This is the main deck of a quadcopter; everything else is fixed to it. Positions are in mm from the arm crossing, x forward.

- Below it lie four arms, 14 wide, at 45 degrees to x. Under them lies a hub plate, also 2 mm 7075-T6, with the same four lobes and hub window. M3 screws come up through it and each arm at radii 21.57 and 46, and find their threads here. The inner four carry on upward and hold the circuit boards.
- Each arm brings 38 N of thrust at radius 215.
- M3 standoffs above: (106, ±13), (±30, ±15.5), (-120.5, ±17).
- Video transmitter: 26 square, M2 screws on a 20 square, centred at x = -90. It gives off heat.
- Two heat pads, centred at y = ±15.25, bring 3.2 W each into the deck from the MOSFETs.
- The battery leads are tied down at x = -45, over a capacitor 10 in diameter.
- Propeller discs of radius 127 turn about (±152, ±152), 33 above.
- Outdoor use, dry. 3,000 a year.

The deck has to clamp arms, spread heat and stay light, so it is 2 mm 7075-T6, routed in one outline and anodised. Aluminium takes the heat from the MOSFETs and the transmitter.

The body is 48 mm wide. Four lobes, 15 mm wide, reach out over the arms to radius 53, which is 7 mm past the outer screws. The arms then bear on the plate beyond their screw holes. A 33 mm blend between the lobes carries the bending across the hub, together with the hub plate under the arms. At full thrust two arms bring 2 x 38 x 152 = 11,600 N mm to the middle, where 30 mm of width is left beside the window. That would be 580 MPa in this deck alone, over the 500 MPa yield of 7075-T6, but it is at most 290 MPa with the two plates sharing it.

Eight sharp-edged 4.2 mm holes take clinch nuts, since 2 mm of aluminium is too thin for a lasting M3 thread. Two slots at x = -45 pass the tie.

An 18 mm window lightens the hub. A 14 mm square window lets air up to the transmitter, whose base still rests on a 6 mm border. Seen from above, the rounded rear corners stay about 7 mm outside the propeller discs.

The model, in build123d:

```python
"""Lower plate."""

import math
from build123d import *

M3_CLEAR = 3.2
M2_CLEAR = 2.4
PRESS_NUT_HOLE = 4.2
PLATE_T = 2
ARM_W = 14
STACK = 30.5  # 30.5 mm board pattern
STACK_R = STACK / math.sqrt(2)
ARM_BOLT_R, LOBE_R, LOBE_BLEND = 46, 53, 33
REAR_POST, MID_POST, NOSE_POST = (-120.5, 17), (30, 15.5), (106, 13)
END_POSTS = [(x, side * y) for x, y in (NOSE_POST, REAR_POST) for side in (1, -1)]
MID_POSTS = [(fore * MID_POST[0], side * MID_POST[1]) for fore in (1, -1) for side in (1, -1)]
POSTS = END_POSTS + MID_POSTS
DECK_HALF, EAR_R = 24, 4.5
TAIL_X, NOSE_X = REAR_POST[0] - EAR_R, NOSE_POST[0] + EAR_R
DECK_SIDE = [(TAIL_X, REAR_POST[1] - EAR_R, 3.5), (TAIL_X, REAR_POST[1] + EAR_R, 4), (-50, DECK_HALF, 200), (60, DECK_HALF, 200),
             (NOSE_X, NOSE_POST[1] + EAR_R, 4), (NOSE_X, NOSE_POST[1] - EAR_R, 3.5), (100, NOSE_POST[1] - EAR_R, 3)]
LOWER_NOTCH = [(-107, 3, 4), (-118, REAR_POST[1] - EAR_R, 4)]
SLOT_R, TIE_X, TIE_Y, TIE_SLOT_W = 2.4, -45, 9.5, 6
LOWER_SLOTS = [(-102, 16.5, -77, 17.2, 5.5), (TIE_X - 4, TIE_Y, TIE_X + 4, TIE_Y, TIE_SLOT_W), (53, 10, 70, 10, 6.5)]
LOWER_WINDOWS = [(78, 7, 16), (87, 7, 16), (95, 5, 12)]
TIE_HOLE_D, TIE_HOLES = 4.2, [(-73, 16.5), (46, 16.5), (77, 16)]
DRAIN_X, DRAIN_D = -73.5, 6
HUB_WINDOW_D, VTX_WINDOW = 18, 14  # lighten the hub, and let air up to the transmitter
VTX_X = -90
VTX_HOLES = 20


def rounded_outline(corners):
    """A face through corners (x, y, radius)."""
    with BuildSketch(mode=Mode.PRIVATE) as outline:
        with BuildLine():
            Polyline(*[corner[:2] for corner in corners], close=True)
        make_face()
        for x, y, radius in corners:
            if radius:
                fillet(outline.vertices().sort_by_distance((x, y, 0))[0], radius)
    return outline.sketch


def both_sides(left):
    return left + [(x, -y, radius) for x, y, radius in reversed(left)]


def openings(slots, windows):
    """A deck's slots and windows."""
    with BuildSketch(mode=Mode.PRIVATE) as cut:
        for x0, y0, x1, y1, width in slots:
            for side in (1, -1):
                with Locations(((x0 + x1) / 2, side * (y0 + y1) / 2)):
                    RectangleRounded(math.hypot(x1 - x0, y1 - y0), width, SLOT_R, rotation=side * math.degrees(math.atan2(y1 - y0, x1 - x0)))
        for x, length, width in windows:
            with Locations((x, 0)):
                RectangleRounded(length, width, SLOT_R)
    return cut.sketch


def hub_cross():
    """Four lobes over the arm roots, blended into each other."""
    with BuildSketch(mode=Mode.PRIVATE) as cross:
        for angle in (45, -45):
            RectangleRounded(2 * LOBE_R, ARM_W + 1, 4, rotation=angle)
        fillet(cross.vertices().sort_by_distance((0, 0, 0))[:4], LOBE_BLEND)
    return cross.sketch


with BuildPart() as plate:
    extrude(rounded_outline(both_sides(LOWER_NOTCH + DECK_SIDE)), PLATE_T, dir=(0, 0, 1))
    extrude(hub_cross(), PLATE_T)
    armpits = [edge for edge in plate.edges().filter_by(Axis.Z) if abs(abs(edge.center().Y) - DECK_HALF) < 0.01 and 30 < abs(edge.center().X) < 40]
    fillet(armpits, 3)
    extrude(openings(LOWER_SLOTS, LOWER_WINDOWS), PLATE_T, mode=Mode.SUBTRACT)
    with Locations(*POSTS):
        Hole(M3_CLEAR / 2)
    for radius in (STACK_R, ARM_BOLT_R):
        with PolarLocations(radius, 4, 45):
            Hole(PRESS_NUT_HOLE / 2)  # a clinch nut needs a sharp edge
    Hole(HUB_WINDOW_D / 2)
    extrude(openings([], [(VTX_X, VTX_WINDOW, VTX_WINDOW)]), PLATE_T, mode=Mode.SUBTRACT)
    with Locations(*[(x, side * y) for x, y in TIE_HOLES for side in (1, -1)]):
        Hole(TIE_HOLE_D / 2)
    with Locations((DRAIN_X, 0)):
        Hole(DRAIN_D / 2)
    with Locations((VTX_X, 0)), GridLocations(VTX_HOLES, VTX_HOLES, 2, 2):
        Hole(M2_CLEAR / 2)

result = plate.part
```
